- Carries six swinging vanes in a water turbine and drives a gear at each end.
- Datum: shaft axis, middle of the chamber; x to the left (mm).
- Fixed steel shaft, 6.35 diameter. A stock bush is available for the left end: 7.94 outside, 6.42 bore once pressed in, 6.35 long.
- Chamber: radius 40, its axis 2.5 ahead of the shaft; walls from x ±25 to ±27.5, with holes of radius 6.9 right and 8.3 left.
- Vanes: root bead 6.2 by 5.9, 47.6 long, centred 16 from the axis; each swings 70 degrees.
- Right gear: 37 teeth, module 0.8, 20 degrees, 20.36 away, x −40.1 to −28.7; it must turn at 232 rpm.
- Left gear: 43 teeth, module 1, 20 degrees, profile shift −0.3, 28 away, x 31.2 to 38.4.
- Ends: the hub turns between a fixed sleeve's face at x −41 and the next gear's face at x 38.6.
- 660 rpm; 0.06 N m running, 0.15 N m stalled. Water is the only lubricant.
- Yearly need: 40,000.

Acetal runs on steel in plain water, and moulding puts sockets, collars and both pinions in one piece.

The right gear's speed asks for 37 × 232 / 660 = 13 teeth. The left distance also gives 13, from 2 × 28 − 43. In a stall the right teeth carry 0.15 / 0.0052 = 29 N.

The body is a six-armed star 47 mm long, with a socket on each arm. The sockets are 6.4 mm at the middle and widen toward both ends, so they can be cored from each side. Their flared mouths set the vanes' swing.

Plain collars of radius 6.6 and 8 pass through the chamber walls with 0.3 mm all round, which keeps grit and leakage down.

The right end runs on its own 6.5 mm bore. The long core pin's draft widens the left end too far for a bearing, so that end takes the bush, in a 7.86 mm seat.

CAD program (CadQuery, mm):

```python
"""Turbine hub, drawn along z: the program's z is the brief's x, so +z points left."""

import math
import cadquery as cq

DRAFT = 0.6
LEAN = math.tan(math.radians(DRAFT))
LAND = 6.5  # the length of a seat that is moulded without draft
PRESS_FIT = 0.08
SEAT_DRAFT = 1
WALL = 2.5
PRESSURE = math.radians(20)
BACKLASH = 0.08
FINE = 0.8
TURBINE_T = 13
TURBINE_SHIFT = 0.55
TURBINE_TIP_R = 6.35
SMALL_T = 13
STACK_SHIFT = 0.3
GEAR_X = -40.6
STACK_X = 30.6
STACK_PITCH = 16
GATE_SINK, GATE_GROOVE_W = 0.6, 2.4
CHAMBER_HALF = 25
CHAMBER_OUT = CHAMBER_HALF + WALL
HUB_HALF, HUB_BORE, SPOKE_W, SPOKE_ROOT_R = 23.5, 6.5, 3.2, 4
HUB_JOURNAL_X, HUB_END = -CHAMBER_OUT, STACK_X + STACK_PITCH / 2 - 0.2
BUSH_D = 7.94
BUSH_L = 6.35
HUB_COLLARS_R = (6.6, 8)
VANES, SOCKET_AT, SOCKET_D, SOCKET_WALL, SOCKET_MOUTH = 6, 16, 6.4, 1.8, (-27, 80.5)


def polar(radius, degrees):
    return radius * math.cos(math.radians(degrees)), radius * math.sin(math.radians(degrees))


def drafted_pin(radius, z, height, way=1, angle=DRAFT):
    """A round pin from z, up or down: it narrows along the way, or widens if the angle is negative."""
    end = radius - height * math.tan(math.radians(angle))
    return cq.Solid.makeCone(radius, end, height, cq.Vector(0, 0, z), cq.Vector(0, 0, way))


def core_pin(d, tip, root, land=LAND, lead=0.4, angle=DRAFT):
    """A cored bore: a plain land at the pin's tip, then draft, and a lead-in at its mouth."""
    way = math.copysign(1, root - tip)
    land = min(land, abs(root - tip) - lead - 0.1)
    wide = d / 2 + (abs(root - tip) - land - lead) * math.tan(math.radians(angle))
    profile = [(0, tip), (d / 2, tip)]
    if land:
        profile.append((d / 2, tip + way * land))
    if lead:
        profile.append((wide, root - way * lead))
    profile += [(wide + lead, root), (0, root)]
    return cq.Workplane("XZ").polyline(profile).close().revolve(360, (0, 0, 0), (0, 1, 0))


def tooth_outline(teeth, shift, tip, root, thin, module=1, rounded=0.0, slim=0.0):
    """Involute teeth, one of them on +u; thin is taken off their thickness, and the lowest part of each gap is rounded. slim insets the outline all round."""
    base, foot = module * teeth / 2 * math.cos(PRESSURE), root + rounded
    involute = lambda a: math.tan(a) - a
    half = lambda r: math.degrees((math.pi / 2 + 2 * shift * math.tan(PRESSURE) - thin / module) / teeth + involute(PRESSURE) - involute(math.acos(min(base / r, 1))))
    middle = (tip + max(foot, base)) / 2

    # the circles of one flank and of the gap beside it
    start, end = (cq.Vector(*polar(r, half(r))) for r in (foot, tip))
    flank = cq.Edge.makeThreePointArc(start, cq.Vector(*polar(middle, half(middle))), end)
    gap = cq.Edge.makeThreePointArc(start, cq.Vector(*polar(root, 180 / teeth)), cq.Vector(*polar(foot, 360 / teeth - half(foot))))
    centre, across = flank.arcCenter(), gap.arcCenter() - flank.arcCenter()
    flank_r, gap_r = flank.radius() - slim, gap.radius() + slim

    # the flank's ends: where it meets the gap, and where it meets the tip
    u = across.normalized()
    v = cq.Vector(-u.y, u.x)
    along = (flank_r**2 - gap_r**2 + across.Length**2) / (2 * across.Length)
    aside = math.copysign(math.sqrt(max(flank_r**2 - along**2, 0)), (start - centre).dot(v))
    low = centre + u * along + v * aside
    top = end.x - slim
    high = cq.Vector(top, centre.y + math.sqrt(flank_r**2 - (top - centre.x) ** 2))
    mid = centre + ((low + high) * 0.5 - centre).normalized() * flank_r

    edges = []
    for k in range(teeth):
        at = lambda p, side, step=0: cq.Vector(*polar(p.Length, (k + step) * 360 / teeth + side * math.degrees(math.atan2(p.y, p.x))))
        edges += [
            cq.Edge.makeThreePointArc(at(low, -1), at(mid, -1), at(high, -1)),
            cq.Edge.makeLine(at(high, -1), at(high, 1)),
            cq.Edge.makeThreePointArc(at(high, 1), at(mid, 1), at(low, 1)),
            cq.Edge.makeThreePointArc(at(low, 1), cq.Vector(*polar(root - slim, (k + 0.5) * 360 / teeth)), at(low, -1, 1)),
        ]
    return cq.Wire.assembleEdges(edges)


def teeth_of(teeth, shift, z0, z1, tip=None, grow=0.0, module=1, rounded=0.28):
    """A toothed solid along z, full size at z0 and drafted toward z1. grow offsets it all round."""
    tip, root = tip or module * (teeth / 2 + shift + 1), module * (teeth / 2 + shift - 1.3)
    ring = lambda z, slim: tooth_outline(teeth, shift, tip + grow, root + grow, BACKLASH - 2.15 * grow, module, rounded * module, slim).moved(cq.Location(cq.Vector(0, 0, z)))
    return cq.Solid.makeLoft([ring(z0, 0), ring(z1, abs(z1 - z0) * LEAN)], True)


def gate_groove(z):
    """A groove across a thrust face at that height: the gate's stub lies sunk in it, and it lets water in."""
    return cq.Workplane("XY").box(9, GATE_GROOVE_W, 2 * GATE_SINK, centered=(False, True, True)).translate((0, 0, z))


def at_vanes(solid):
    """Copies of a solid, one at each vane's socket."""
    return cq.Workplane("XY").polarArray(SOCKET_AT, 0, 360, VANES).eachpoint(lambda loc: solid.moved(loc))


def sockets():
    """The vanes' sockets, whose flared mouths set their swing."""
    mouth = (
        cq.Workplane("XY")
        .polyline([(0, 0), *(polar(9, edge) for edge in SOCKET_MOUTH)])
        .close()
        .extrude(HUB_HALF + 1, taper=-DRAFT)
    )
    room = cq.Workplane(obj=drafted_pin(SOCKET_D / 2, 0, HUB_HALF + 1, angle=-DRAFT)).union(mouth)
    room = room.union(room.mirror("XY"))
    return at_vanes(room.solids().val())


def arms(z, slim):
    """The outline of the spokes at that height, inset by slim, with rounded roots."""
    width, root_r = SPOKE_W - 2 * slim, SPOKE_ROOT_R + slim
    half = math.radians(180 / VANES)
    reach = width * math.cos(half) + root_r / math.tan(half)
    at = lambda x, y, k: polar(math.hypot(x, y), k * 360 / VANES + math.degrees(math.atan2(y, x)))
    outline = cq.Workplane("XY", origin=(0, 0, z)).moveTo(*at(reach, -width / 2, 0))
    for k in range(VANES):
        outline = (
            outline.lineTo(*at(SOCKET_AT, -width / 2, k))
            .lineTo(*at(SOCKET_AT, width / 2, k))
            .lineTo(*at(reach, width / 2, k))
            .threePointArc(
                polar(width + root_r * (1 / math.sin(half) - 1), (k + 0.5) * 360 / VANES),
                at(reach, -width / 2, k + 1),
            )
        )
    return outline.close().val()


collar = CHAMBER_OUT + 0.3
spokes = cq.Solid.makeLoft([arms(HUB_HALF, 0), arms(-HUB_HALF, 2 * HUB_HALF * LEAN)], True)
barrel = drafted_pin(SOCKET_D / 2 + SOCKET_WALL + HUB_HALF * LEAN, HUB_HALF, 2 * HUB_HALF, -1)
hub = cq.Workplane(obj=spokes).union(at_vanes(barrel)).cut(sockets())

# a plain collar through each wall of the chamber, and beyond it the pinion
hub = (
    hub.union(drafted_pin(HUB_COLLARS_R[1], HUB_HALF - 1, collar - HUB_HALF + 1))
    .union(drafted_pin(HUB_COLLARS_R[0], -HUB_HALF, collar - HUB_HALF, -1))
    .union(teeth_of(TURBINE_T, TURBINE_SHIFT, -collar, GEAR_X, TURBINE_TIP_R, grow=0.1, module=FINE))
    .union(teeth_of(SMALL_T, STACK_SHIFT, collar, HUB_END, grow=0.08))
)

# It runs on its own bore inside the right pinion. The long pin's draft widens the other end, which takes a bush
seat = HUB_END - GATE_SINK - BUSH_L
hub = (
    hub.cut(core_pin(HUB_BORE, HUB_JOURNAL_X, GEAR_X, angle=SEAT_DRAFT))
    .cut(core_pin(HUB_BORE, HUB_JOURNAL_X, seat, land=0, lead=0))
    .cut(core_pin(BUSH_D - PRESS_FIT, seat, HUB_END, land=BUSH_L / 2, lead=0.2, angle=SEAT_DRAFT))
    .cut(gate_groove(HUB_END))
)

result = hub
```
